The bezel is the visible rim of a panel gauge. It closes the gauge for good and keeps the gaskets squeezed. Levels in mm from the front face of the case's flange.

- Case flange: 87.2 diameter, 1.2 thick.
- Rear gasket: up to 86 diameter, to be held down at level 2.9.
- Glass: 79.5 diameter, front face at 5.9.
- Front gasket: 81.6 outside, 71 bore, level 3.9 to 7.1 when squeezed.
- Dial markings out to 32.8 radius must be seen.
- Panel hole 80; cover it by at least 3 all round; at most 98 across.
- Clamping presses the bezel's rear edge on the panel with 700 N in all.
- Spray, cleaning, knocks on the glass.
- 3,000 a year, bright finish.

It must be drawn, polished, plated and then bent once more, which calls for ductile sheet: C260 brass, 0.5 mm, chromed. It is made with a straight skirt, and the edge is rolled behind the flange at assembly. That needs no screws and holds the squeeze all round.

Rolled in to 84.6 mm, the edge has 1.3 mm behind the flange. The panel presses on about 310 mm² of it, so 700 N gives only 2.3 MPa.

The outside is 88.9 mm, 4.45 mm over the hole on each side when centred. A ledge at level 2.9 holds the rear gasket. From there a step, 82.6 mm across, rises round the front gasket, and a cone slopes inward to a lip that presses on it. The opening is 70.6 mm. The crest stands at 9.25, more than 3 mm in front of the glass, so a flat object strikes the rim first.

The model, in CadQuery:

```python
"""Bezel. Lip, inward cone, step and rounded rim, which is rolled behind the case flange."""

import math

import cadquery as cq

bezel_d, step_d, lip_d, opening_d = 88.9, 82.6, 72.4, 70.6
bezel_t, crest_h, rolled_d = 0.5, 2.4, 84.6
lens_t = 3
squeeze = 0.2
front_gasket_t = 1.5
rear_gasket_t = 1.5
ring_t = 0.5
case_t = 1.2
flange_z = 54
ring_z = flange_z + rear_gasket_t * (1 - squeeze)
lens_z = ring_z + ring_t + rear_gasket_t * (1 - squeeze)
rim_h = lens_z - flange_z + bezel_t
lip_h = rim_h + lens_t + front_gasket_t * (1 - squeeze)
bezel_form = [(opening_d / 2, lip_h), (lip_d / 2, lip_h, 1), (step_d / 2, lip_h + crest_h, 1.3), (step_d / 2, rim_h, 0.8),
              (bezel_d / 2, rim_h, 1.6), (bezel_d / 2, -case_t - bezel_t, 1), (rolled_d / 2, -case_t - bezel_t)]


def wall(form, thickness):
    """The section of a sheet whose metal lies to the right of the form."""
    points = [cq.Vector(p[0], p[1]) for p in form]
    runs = [(b - a).normalized() for a, b in zip(points, points[1:])]
    steps = [cq.Vector(d.y, -d.x) * thickness for d in runs]

    # Ends of the straight runs, on both faces of the sheet
    near, far = [points[0]], [points[0] + steps[0]]
    for i in range(1, len(form) - 1):
        setback = form[i][2] * math.tan(runs[i - 1].getAngle(runs[i]) / 2)
        start = points[i] - runs[i - 1] * setback
        end = points[i] + runs[i] * setback
        near += [start, end]
        far += [start + steps[i - 1], end + steps[i]]
    near.append(points[-1])
    far.append(points[-1] + steps[-1])

    section = cq.Workplane("XZ").moveTo(near[0].x, near[0].y)
    for side in (near, far[::-1]):
        if side is not near:
            section = section.lineTo(side[0].x, side[0].y)
        for i, p in enumerate(side[1:]):
            if i % 2 == 0:
                section = section.lineTo(p.x, p.y)
            else:
                section = section.tangentArcPoint((p.x, p.y), relative=False)
    return section.close()


shell = wall(bezel_form, bezel_t).revolve(360, (0, 0, 0), (0, 1, 0))

result = shell
```
